- Cover for a toy quadcopter's battery and electronics. It also carries the wheel set, which pulls up on it with as much as 8 N.
- Datum: craft centre at the wheel axle's height, nose toward −y, z up.
- Frame below: four diagonal arms 5.2 wide, tops at z = −12.3, undersides at −14.3.
- Battery: 15 × 23, centred at y = 1.5, top at −6.3; it may swell by 0.75.
- Battery plug: top at −7.5, about y = −13.6, near the middle.
- Charging socket: faces the tail at y = 18, 7.7 wide, top at −9.4; must stay reachable.
- Axle carrier: drops in from above and rests at −1.2. Its four legs stand at x = 0.75 to 4 on both sides, outer faces at y = ±1.5, and catch an edge at −4.0.
- Everything stays below z = −1.
- It must not go on back to front.
- Mass counts; 100,000 a year.

PP has a density of 0.90 against 1.13 for PA6, so it saves a fifth of the weight. The canopy is injection moulded with 0.7 mm walls. All windows are pierced straight down and the skirt's arches open at its lower edge, so the two mould halves need no slides.

Under the roof a well runs down to z = −4.0, and its lower edge is what the carrier's legs catch. Three ribs on the roof rise to −1.2 and seat the carrier.

Four hooks, 2 mm wide and 1.1 mm thick, reach down beside the arms and catch just under 0.4 mm beneath them, with 0.15 mm of drop.

A rib inside the tail ends at −9.1. With the canopy reversed it meets the plug's top at −7.5, which holds the canopy 1.6 mm too high for the hooks to latch. An arch in the tail frees the charging socket.

The part in build123d (millimetres):

```python
"""Canopy."""

import math
from functools import cache
from build123d import *

ROTORS = {
    "front left": (1, -1, -1, 67, ("red", "blue")),
    "front right": (-1, -1, 1, -33, ("white", "black")),
    "rear right": (-1, 1, -1, 70, ("red", "blue")),
    "rear left": (1, 1, 1, -40, ("white", "black")),
}
CORNERS = [rotor[:2] for rotor in ROTORS.values()]
DRAFT = 1
BORE_DRAFT = 0.55
SHUT_DRAFT = 3  # where the halves of a mould close on each other
FRAME_WALL = 0.7
FRAME_TOP = -12.3
BOARD_T = 0.8
BOARD_TOP = -12.8
BOARD_SEAT = BOARD_TOP - BOARD_T
FRAME_BOTTOM = BOARD_SEAT - FRAME_WALL
BOARD_PLAY = 0.15
BOARD_ARM_W = 3.5
RIM = BOARD_PLAY + FRAME_WALL
ARM_HALF = BOARD_ARM_W / 2 + RIM
CANOPY_WALL = 0.7
BELT_Z, SHOULDER_Z, BONNET_Z, ROOF_Z = -7.8, -5.1, -4.7, -1.9
CORNER_R = 2
BELT = [(0, -18), (3.5, -17.1), (6.9, -15.9), (8.7, -10.6), (8.7, 0), (8.9, 12.5), (8.6, 16.6), (5.3, 17.9), (0, 18.3)]
SHOULDER = [(0, -13.7), (3.6, -12.9), (7.7, -11.4), (8.3, -9.4), (8.3, 0), (8.5, 11.6), (8.1, 15.2), (5.1, 16.3), (0, 16.8)]
BONNET = [(0, -10.6), (3.7, -10.1), (7.3, -8.9), (8, -7.6), (8.1, 0), (8.1, 10.8), (7.5, 13.8), (4.9, 15), (0, 15.4)]
CABIN = [(-5, -10.6, [(7.4, -8.7), (7.9, -7), (7.9, 4), (6.3, 15), (4.6, 15.6)]),
         (-3.1, -6.2, [(6.1, -5), (6.5, -4), (6.5, 3), (5.4, 9.6), (4.2, 10)]),
         (ROOF_Z, -3.4, [(5.2, -2.6), (5.6, -2), (5.6, 2), (4.8, 3.2), (4, 3.4)])]
PANE = [(0, -9.6), (3.4, -9.3), (6.7, -8.1), (5, -3.4), (2.6, -3.8), (0, -3.9)]
PANE_DEPTH = 0.15
PANEL = [(0, -18.1), (3.3, -17.25), (3.7, -9.6), (0, -9.9)]  # raised along the middle of the bonnet
PANEL_RISE = 0.25
BUMPER = [(0, -18.2), (3.4, -17.35), (3.4, -16.9), (0, -17.7)]
BUMPER_BOTTOM = -9.5
DECK_W = 7
DECK = [(3.4, ROOF_Z), (9.6, -3.9), (12.5, -4.4), (16, -5.6), (19, -7.3)]  # y, z along the middle of the sunken rear deck
DECK_CROWN_R = 30
LOUVRES, LOUVRE_RISE = 4, 0.4
WINDOWS = [
    [(1.9, -4.5), (2.9, -4.4), (3.3, -8.7), (2.05, -8.9)],  # windscreen, inner slot
    [(3.8, -4.2), (4.6, -4.1), (5.8, -7.7), (4.7, -8.2)],  # windscreen, outer slot
    [(1.4, -13.5), (3.3, -13.1), (4.1, -15.8), (0.8, -16.6)],  # bonnet, inner
    [(4.35, -12.6), (7.4, -11.1), (6.3, -15), (5.2, -15.6)],  # bonnet, outer
    [(5.9, -1.6), (7.5, -5.6), (7.5, 3.6), (5.9, 1.6)],  # door
    [(5.7, 6), (7.4, 8.6), (6.3, 13.6)],  # quarter
]
MIDDLE_WINDOWS = [(1.2, -8.9, -4.5), (3, 11.2, 12.3), (4.6, 14.8, 16.2)]  # width, from y, to y
SIDE_ARCHES = [[(-21, FRAME_TOP), (-21, -11.2), (-11.6, -11.2), (-10.4, -8.7), (-6.6, -8.7), (-3.6, FRAME_TOP)],
               [(5, FRAME_TOP), (7.8, -10.3), (13.2, -10.3), (14.6, FRAME_TOP)]]  # y, z
NOSE_ARCH = (3.7, 3.4, BUMPER_BOTTOM)  # half width below, half width above, top
TAIL_ARCH = (6.2, 4.1, -9.2)
KEY_W, KEY_Y, KEY_T, KEY_BOTTOM = 6, 14.2, 0.7, -9.1  # back to front, this rib lands on the battery plug before a hook can latch
HOOKS = {-1: (15.7, -10.2, 5.4), 1: (17.5, -11, 5.2)}  # front and rear: place along the arm, top, reach of the bracket from the arm's middle
HOOK_W, HOOK_T, HOOK_BOTTOM, BRACKET_W, BRACKET_T = 2, 1.1, -15.6, 1.2, 1.2
HOOK_BARB, HOOK_PLAY, HOOK_DROP = 0.45, 0.05, 0.15  # under the arm, beside it and below it
HOOK_CATCH = FRAME_BOTTOM - HOOK_DROP
SADDLE_L = 9.8
SADDLE_W = 3
SADDLE_SEAT = -1.2
LEG_FROM, LEG_TO = 0.75, 4
WELL_BOTTOM = -4
LEG_PLAY = 0.06
LEG_END_PLAY = 0.15
DOWN = (Align.CENTER, Align.CENTER, Align.MAX)


def level(z):
    return Plane.XY.offset(z)


def on_arm(along, across, sx=1, sy=1):
    """A point on the arm toward (sx, sy); across is positive toward the craft's flank."""
    return sx * (along + across) / math.sqrt(2), sy * (along - across) / math.sqrt(2)


def both_sides(half):
    """A whole outline from its right half."""
    return [*half, *((-x, y) for x, y in reversed(half) if x)]


def anticlockwise(points):
    turning = sum(a[0] * b[1] - b[0] * a[1] for a, b in zip(points, [*points[1:], points[0]]))
    return list(points) if turning > 0 else list(points[::-1])


def inset(points, by):
    """The outline moved inward, corner for corner."""
    points, moved = [Vector(*p) for p in anticlockwise(points)], []
    for a, b, c in zip([points[-1], *points], points, [*points[1:], points[0]]):
        m, n = (Vector(0, 0, 1).cross(edge).normalized() for edge in (b - a, c - b))
        moved.append(tuple(b + (m + n) * (by / (1 + m.dot(n))))[:2])
    return moved


def outline(points, plane, radius=0):
    with BuildSketch(plane) as sketch:
        Polygon(*anticlockwise(points), align=None)
        if radius:
            fillet(sketch.vertices(), radius)
    return sketch.sketch


def prism(points, start, end, draft=DRAFT):
    """An upright prism that narrows from start to end."""
    with BuildPart() as part:
        loft([outline(points, level(start)), outline(inset(points, abs(end - start) * math.tan(math.radians(draft))), level(end))], ruled=True)
    return part.part


def oblong(x0, x1, y0, y1):
    return [(x0, y0), (x1, y0), (x1, y1), (x0, y1)]


def cabin_level(z, nose, half, wall):
    points = inset(both_sides([(0, nose), *half]), wall)
    with BuildSketch(level(z - wall)) as sketch:
        with BuildLine():
            ThreePointArc(points[-1], points[0], points[1])
            Polyline(*points[1:])
        make_face()
    return sketch.sketch


def cabin(wall=0, sunk=0):
    return Solid.make_loft([cabin_level(z - sunk, nose, half, wall).wire() for z, nose, half in CABIN], ruled=True)


def deck_channel(wall):
    """The trough between the buttresses, with a crowned floor. Outside, its slope is stepped into louvres."""
    (y0, z0), (y1, z1) = DECK[:2]
    floor = [(y, z - wall) for y, z in DECK]
    if not wall:
        step_y, step_z = (y1 - y0) / LOUVRES, (z1 - z0) / LOUVRES
        louvres = [p for k in range(LOUVRES) for p in ((y0 + k * step_y, z0 + k * step_z), (y0 + (k + 0.8) * step_y, z0 + (k + 0.8) * step_z + LOUVRE_RISE))]
        floor = louvres + floor[1:]
    with BuildPart() as channel:
        crown = Axis((0, 0, -DECK_CROWN_R), (0, 1, 0))
        revolve(outline([(y0 - 0.5, 0), *floor, (DECK[-1][0], 0)], Plane.YZ).rotate(crown, -20), crown, 40)
        half = DECK_W / 2 + wall
        add(prism(oblong(-half - 0.3, half + 0.3, 0, 22), 0, -9, SHUT_DRAFT), mode=Mode.INTERSECT)
    return channel.part


def body_level(half, z, by):
    """The outline moved inward, with its four outer corners blended."""
    points = inset(both_sides(half), by)
    with BuildSketch(level(z)) as sketch:
        Polygon(*points, align=None)
        corners = [(way * x, y) for x, y in (half[2], half[6]) for way in (1, -1)]
        fillet([sketch.vertices().sort_by_distance(corner)[0] for corner in corners], CORNER_R - by)
    return sketch.sketch


@cache
def lower_body(wall=0, rise=0):
    flare = (BELT_Z - wall - HOOK_CATCH) * math.tan(math.radians(SHUT_DRAFT))
    levels = [(HOOK_CATCH, BELT, wall - flare), (BELT_Z - wall, BELT, wall), (SHOULDER_Z - wall, SHOULDER, wall), (BONNET_Z - wall, BONNET, wall)]
    return Solid.make_loft([body_level(half, z + rise, by).wire() for z, half, by in levels], ruled=True)


@cache
def canopy_body(wall=0):
    """The canopy as a solid, down to the hooks' catches; with a wall, the room inside it."""
    with BuildPart() as body:
        add(lower_body(wall))
        add(cabin(wall))
        add(deck_channel(wall), mode=Mode.SUBTRACT)
    return body.part


def canopy_well():
    """The well under the roof whose lower edge the carrier's barbs catch."""
    x, y = LEG_TO + LEG_END_PLAY + CANOPY_WALL, SADDLE_W / 2 + LEG_PLAY + CANOPY_WALL
    return prism(oblong(-x, x, -y - 0.05, y + 0.05), ROOF_Z - 0.4, WELL_BOTTOM)


@cache
def canopy_skin():
    """The outside with its raised and sunken details, less all that is pierced from above."""
    with BuildPart() as skin:
        add(canopy_body())
        add(prism(both_sides(PANE), 0, BONNET_Z + 0.05, SHUT_DRAFT) - cabin(sunk=PANE_DEPTH), mode=Mode.SUBTRACT)
        add(prism(both_sides(BUMPER), BUMPER_BOTTOM, BELT_Z + 0.2, SHUT_DRAFT))
        add(prism(both_sides(PANEL), BELT_Z - 0.3, ROOF_Z) & lower_body(rise=PANEL_RISE))
        # three ribs on the roof seat the carrier
        inner, outer, end = LEG_FROM - LEG_END_PLAY - 0.06, LEG_TO + LEG_END_PLAY + 0.06, SADDLE_L / 2 + 0.1
        for x0, x1 in ((-inner, inner), (outer, end), (-end, -outer)):
            add(prism(oblong(x0, x1, -SADDLE_W / 2 - 0.3, SADDLE_W / 2 + 0.3), ROOF_Z - 0.1, SADDLE_SEAT, SHUT_DRAFT))
        for way in (1, -1):
            for window in WINDOWS:
                add(prism(inset([(way * x, y) for x, y in window], -0.1), -1.5, BELT_Z - 0.8, 2 * DRAFT), mode=Mode.SUBTRACT)
            slot = oblong(way * (LEG_FROM - LEG_END_PLAY), way * (LEG_TO + LEG_END_PLAY), -SADDLE_W / 2 - LEG_PLAY, SADDLE_W / 2 + LEG_PLAY)
            add(prism(slot, WELL_BOTTOM - 0.05, 0, -DRAFT), mode=Mode.SUBTRACT)
        for width, y0, y1 in MIDDLE_WINDOWS:
            add(prism(inset(oblong(-width / 2, width / 2, y0, y1), -0.1), -1.5, BELT_Z, 2 * DRAFT), mode=Mode.SUBTRACT)
    return skin.part


@cache
def canopy_room():
    with BuildPart() as room:
        add(canopy_body(CANOPY_WALL))
        add(canopy_well(), mode=Mode.SUBTRACT)
        add(prism(oblong(-KEY_W / 2, KEY_W / 2, KEY_Y - KEY_T / 2, KEY_Y + KEY_T / 2), BONNET_Z - 0.3, KEY_BOTTOM, BORE_DRAFT), mode=Mode.SUBTRACT)
    return room.part


@cache
def canopy_arches():
    """All that is cut from the skirt's lower edge."""
    with BuildPart() as arches:
        with Locations((0, 0, FRAME_TOP)):
            Box(30, 44, FRAME_TOP - HOOK_CATCH + 1, align=DOWN)
        for arch in SIDE_ARCHES:
            extrude(outline(arch, Plane.YZ), 15, both=True)
        for (below, above, top), y in ((NOSE_ARCH, -18), (TAIL_ARCH, 19)):
            extrude(outline(both_sides([(below, FRAME_TOP), (above, top)]), Plane.XZ.offset(-y)), 3, both=True)
    return arches.part


def hook_plan(sx, sy, inner, outer, half=HOOK_W / 2):
    along = HOOKS[sy][0]
    return [on_arm(a, -across, sx, sy) for a, across in oblong(along - half, along + half, inner, outer)]


@cache
def canopy_hook(sx, sy):
    """A bracket from the skirt, a post beside the arm, and a barb under it."""
    _, top, reach = HOOKS[sy]
    inner, outer = ARM_HALF + HOOK_PLAY, ARM_HALF + HOOK_PLAY + HOOK_T
    with BuildPart() as hook:
        post = [(HOOK_CATCH, 0), (top - 0.4, 0.04), (top, 0.2)]
        loft([outline(inset(hook_plan(sx, sy, inner, outer), by), level(z), 0.45 - by) for z, by in post], ruled=True)
        add(prism(hook_plan(sx, sy, inner + 0.4, reach, BRACKET_W / 2), top - BRACKET_T, top - 0.1))
        barb = [(HOOK_CATCH, 0, 0), (HOOK_CATCH - 0.25, 0.04, 0.02), (HOOK_BOTTOM + 0.3, 0.46, 0.1), (HOOK_BOTTOM, 0.68, 0.2)]
        loft([outline(hook_plan(sx, sy, inner - HOOK_BARB + lead, outer - by, HOOK_W / 2 + 0.2 - by), level(z), 0.3) for z, lead, by in barb], ruled=True)
    return hook.part


@cache
def make_canopy():
    with BuildPart() as canopy:
        add(canopy_skin())
        add(canopy_room(), mode=Mode.SUBTRACT)
        add(canopy_arches(), mode=Mode.SUBTRACT)
        for sx, sy in CORNERS:
            add(canopy_hook(sx, sy))
    return canopy.part


result = make_canopy()
```
